In a rotor that spins a wafer cassette at up to 1,800 rpm, this bar guides one top flange of the cassette and stops it from rising when the rotor is upside down. Measured from the spin axis, it must stop the flange at 79.5 mm above and guide its edge at 89.6 mm to the side; it is welded between a disc and a ring whose faces are 158.75 mm apart, and the ring's entry notch, open to 80.7 mm above and 94.5 aside, lets the cassette arrive up to 1.2 mm too high. It must stay within 139 mm of the axis, let spray through and be light; besides its own pull it shares the inverted cassette's 10 N, in water at 20 to 80 °C, with stress at most 0.6 of yield (150 a year).

Two faces at right angles do the work, so the section is an L. A 17.8 × 9.525 mm block stops the flange and takes the welds, and a fin 12.7 mm deep and 2.4 thick guides its edge. I mill it from 316L flat bar.

Its own pull governs: 0.226 kg × 0.123 m × (188.5 rad/s)² = 990 N. The ring is only 4.76 mm thick and turns with the bar's end. Hinged there and rigid at the disc, the bar bends at the holes with 0.069 × 990 N × 0.159 m = 10.9 N·m, which gives about 70 MPa, against 102 MPa allowed. The highest is at the disc, where 0.125 × 990 N × 0.159 m = 19.7 N·m puts about 80 MPa in the block. If the disc gives and holds only half of that moment, the holes see 0.096 × 990 N × 0.159 m = 15.1 N·m and about 95 MPa, still under 102.

Holes of 12.7 mm would make the bar 35 g lighter and lower the pull to 830 N. With both ends held rigid they would see about 60 MPa. But hinged at the ring, the bar would bend at them with 0.069 × 830 N × 0.159 m = 9.1 N·m instead of 5.3, which gives about 100 MPa and leaves nothing for the give of the disc. The rotor's balance still counts on the lighter bar. I ask the designer of the opposite upper bar for the same 8 mm holes, and the rotor's designer to balance the 2 × 35 g × 88 mm = 6,200 g·mm that the two bars add above the axis, half at the ring and half at the disc.

Six 8 mm holes at 19.05 mm pitch pass the spray and save 23 g. At the ring end a 30° lead-in, 2 mm deep, takes up the 1.2 mm step. The fin ends over the notch there, and stops 17 mm short of the disc, which leaves room to weld round the block.

The model, in FreeCAD:

```python
"""Upper bar right. +X is up, and Z runs from the ring (Z = 0) to the disc.

The face that stops the flange is X = 0, the outer face Y = 0; the spin axis lies at X = -79.5, Y = 92.
"""

from math import pi, radians, tan
import FreeCAD as App
import Part
from FreeCAD import Vector

CAGE_L = 158.75  # clear length between ring and disc
EDGE_BREAK = 0.4
BAR_W, BAR_T = 17.8, 9.525
FIN_W, FIN_T = 12.7, 2.4
FIN_SETBACK, FIN_ROOT_R = 17, 1.2
LEAD_IN, LEAD_ANGLE, LEAD_CORNER_R = 2, 30, 2.2
BAR_HOLE_D, BAR_HOLE_PITCH = 8, 19.05
UPPER_HOLES = 6


def bar_hole_heights(count):
    return [CAGE_L / 2 + (i - (count - 1) / 2) * BAR_HOLE_PITCH for i in range(count)]


def lead_in_profile(z, r):
    """Outline with one rounded corner of radius r, open to the left and the back of the bar."""
    x = LEAD_IN - LEAD_CORNER_R
    y = FIN_T - LEAD_IN + LEAD_CORNER_R
    left, back = LEAD_IN - BAR_W, 2 * BAR_T
    circle = Part.Circle(Vector(x, y, z), Vector(0, 0, 1), r)
    corner = Part.ArcOfCircle(circle, 1.5 * pi, 2 * pi).toShape()
    sides = Part.makePolygon([
        Vector(x + r, y, z),
        Vector(x + r, back, z),
        Vector(left, back, z),
        Vector(left, y - r, z),
        Vector(x, y - r, z),
    ])
    return Part.Wire([corner] + sides.Edges)


holes = UPPER_HOLES

points = [(-FIN_W, 0), (BAR_W, 0), (BAR_W, BAR_T), (0, BAR_T), (0, FIN_T), (-FIN_W, FIN_T), (-FIN_W, 0)]
profile = Part.makePolygon([Vector(x, y, 0) for x, y in points])
bar = Part.Face(profile).extrude(Vector(0, 0, CAGE_L))

# Lead-in round the inner corner, at the front end
lead_length = LEAD_IN / tan(radians(LEAD_ANGLE))
lead_in = Part.makeLoft(
    [lead_in_profile(0, LEAD_CORNER_R), lead_in_profile(lead_length, LEAD_CORNER_R - LEAD_IN)],
    True,
    True,
)
bar = bar.cut(lead_in)

# The fin stops short of the disc
fin_end = CAGE_L - FIN_SETBACK
setback = Part.makeBox(2 * FIN_W, FIN_T, 2 * FIN_SETBACK, Vector(-2 * FIN_W, 0, fin_end))
root = [
    e for e in setback.Edges
    if abs(e.CenterOfMass.x) < 1e-6 and abs(e.CenterOfMass.z - fin_end) < 1e-6
]
bar = bar.cut(setback.makeFillet(FIN_ROOT_R, root))

for z in bar_hole_heights(holes):
    bar = bar.cut(Part.makeCylinder(BAR_HOLE_D / 2, BAR_T + 2, Vector(BAR_W / 2, -1, z), Vector(0, 1, 0)))
bar = bar.removeSplitter()

rims = [e for e in bar.Edges if isinstance(e.Curve, Part.Circle) and len(e.Vertexes) == 1]
bar = bar.makeChamfer(EDGE_BREAK, rims)

result = bar
Part.show(result)
```
